Background: a 215 g quadcopter has four rotors, each with two separate blades that swing back for storage. This is the blade for the clockwise rotors, seen from above.

What it must meet:
- It pivots 4.5 mm from the rotor axis, on a shoulder screw 3 mm across and 3.6 mm long under a 4 mm head. It sits on the motor bell's flat top and must swing freely.
- Its mate pivots 9 mm away, and both must fold back side by side.
- The tip may run up to 75 mm from the rotor axis.
- From about 58 mm out, the drone's nose stands up to 2.1 mm above the bell's top. The blade must clear it.
- Eight blades share the weight in hover, and 390 g at full throttle at 3.7 V, 8,500 rpm. Top speed, on a full pack, is 9,400 rpm.
- Beginners will hit furniture with it.
- Yearly need: 240,000.

Spin loads this blade far more than lift. At about 1.15 g, centred 30 mm out, it pulls roughly 34 N at top speed, against 0.6 N of lift. Across the bore the eye has about 11 mm² of section, so the stress is about 3 MPa. Glass-filled nylon is chosen for stiffness in a thin blade; it is injection moulded and fed at the eye, so the fibres lie along the pull.

The bore is 3.1 mm, and 3.5 mm of eye sits under the screw's head, leaving 0.1 mm of play each way. A counterbore takes the head.

The blade reaches about 62 mm from its pivot. Its chord falls from 15 mm near the root to 7 mm at the tip, and its pitch from 18° to 7°, because the tip moves faster. A cone of 1.4° lifts the tip 1.5 mm, which leaves 3.7 mm over the nose, or 2.3 mm when the blade tips down in its pivot's play. The trailing edge thins to 0.3 mm over its last 2 mm; the leading edge is a rounded 0.6 mm, kinder to whatever it hits.

CAD program (CadQuery, mm):

```python
"""Blade B. Turns clockwise, seen from above. The origin is on the pivot's axis at the bell's top; the rotor's axis is at x = -4.5."""

import math
import cadquery as cq

EYE_D, EYE_NECK, EYE_H, EYE_STEP, EYE_RECESS, EYE_FLOOR = 6.2, 5.2, 4.7, 1.7, 4.3, 3.5
PIVOT_D = 3
PIVOT_PLAY = 0.1
BLADE_ROOT = [(1.5, -2, 2.5, 2.2, 3.5, 1.6, 0.1), (5, -5.1, 1.7, 3.5, 4.3, 1.6, 0.4), (8.5, -8.5, 0.9, 4.9, 5.1, 1.5, 0.9), (12, -9.1, 0.7, 6, 5.7, 1.4, 1.2)]
BLADE_SPAN = [BLADE_ROOT[-1], (22, -8.2, 1.3, 6.2, 5.7, 1.3, 1.1), (32, -7.2, 2.1, 6, 5.7, 1.2, 1), (42, -6.2, 2.9, 5.5, 5.6, 1.1, 0.8), (52, -5.2, 3.7, 4.5, 5.5, 1, 0.6), (62.5, -4.2, 4.5, 2.7, 5.3, 1, 0.3)]
SECTION_SHARES = [0, 0.04, 0.1, 0.18, 0.3, 0.5, 0.7, 0.87, 0.95, 1]
BLADE_WALL, BLADE_NOSE = 0.9, 0.12  # the least wall between the two tapers, and how far the edges bulge
TRAILING_EDGE, LEADING_EDGE = (0.3, 2), (0.6, 0.6)  # thickness of the edge, and length of the taper that runs out to it
BLADE_CONE = 1.4  # degrees; the tip passes 3.7 over the drone's nose, and 2.3 when the blade hangs level in its pivot's play


def turned(*rings):
    """A round body on the pivot's axis through rings (height, diameter)."""
    rim = [(0, rings[0][0]), *((d / 2, height) for height, d in rings), (0, rings[-1][0])]
    return cq.Workplane("XZ").polyline(rim).close().revolve(360, (0, 0, 0), (0, 1, 0))


def camber_line(row):
    """Points along a section from its trailing edge to its leading edge, with the upright thickness at each."""
    u, trail_v, trail_z, lead_v, lead_z, thick, camber = row
    start, chord, rise = trail_v + BLADE_NOSE, lead_v - trail_v - 2 * BLADE_NOSE, lead_z - trail_z
    points = []
    for s in SECTION_SHARES:
        taper = sum((BLADE_WALL - edge) * max(0, 1 - share * chord / length) ** 2 for share, (edge, length) in ((s, TRAILING_EDGE), (1 - s, LEADING_EDGE)))
        least = (BLADE_WALL - taper) * math.hypot(1, (rise + 4 * camber * (1 - 2 * s)) / chord)
        fullness = math.sin(math.pi * s ** 1.5) ** 0.7 if 0 < s < 1 else 0
        points.append((cq.Vector(u, start + chord * s, trail_z + u * math.tan(math.radians(BLADE_CONE)) + rise * s + camber * 4 * s * (1 - s)), least + (thick - least) * fullness))
    return points


def aerofoil(row):
    back, face = ([point + cq.Vector(0, 0, side * thick / 2) for point, thick in camber_line(row)] for side in (1, -1))
    lead, trail = (cq.Edge.makeThreePointArc(a, (a + b) * 0.5 + cq.Vector(0, out, 0), b) for a, b, out in ((back[-1], face[-1], BLADE_NOSE), (face[0], back[0], -BLADE_NOSE)))
    return cq.Wire.assembleEdges([cq.Edge.makeSpline(back, parameters=SECTION_SHARES), lead, cq.Edge.makeSpline(face, parameters=SECTION_SHARES), trail])


def eye_bore():
    return turned((-1, PIVOT_D + PIVOT_PLAY), (EYE_FLOOR, PIVOT_D + PIVOT_PLAY), (EYE_FLOOR, EYE_RECESS), (EYE_H + 2, EYE_RECESS + 0.1))


def make_blade_a():
    """Turns anticlockwise, seen from above."""
    tip = BLADE_SPAN[-1]
    plan = (
        cq.Workplane("XY", origin=(0, 0, -1))
        .polyline([(-5, -12), (tip[0] - 12, -12), (tip[0] - 12, tip[1] - 1.35), (tip[0] - 0.3, tip[1] + 0.15), (tip[0] - 0.1, tip[3] - 0.1), (tip[0] - 10, tip[3] + 2.9), (-5, 12)])
        .close()
        .extrude(11)
        .edges("|Z").edges(cq.selectors.NearestToPointSelector((tip[0] - 0.3, tip[1] + 0.15, 4.5))).fillet(1)
        .edges("|Z").edges(cq.selectors.NearestToPointSelector((tip[0] - 0.1, tip[3] - 0.1, 4.5))).fillet(1.5)
    )
    return (
        cq.Workplane(obj=cq.Solid.makeLoft([aerofoil(row) for row in BLADE_ROOT]))
        .union(cq.Workplane(obj=cq.Solid.makeLoft([aerofoil(row) for row in BLADE_SPAN])))
        .intersect(plan)
        .union(turned((0, EYE_NECK), (EYE_STEP, EYE_NECK + 0.05), (EYE_STEP, EYE_D), (EYE_H - 0.3, EYE_D), (EYE_H, EYE_D - 0.5)))
        .cut(eye_bore())
    )


result = make_blade_a().mirror("XZ")
```
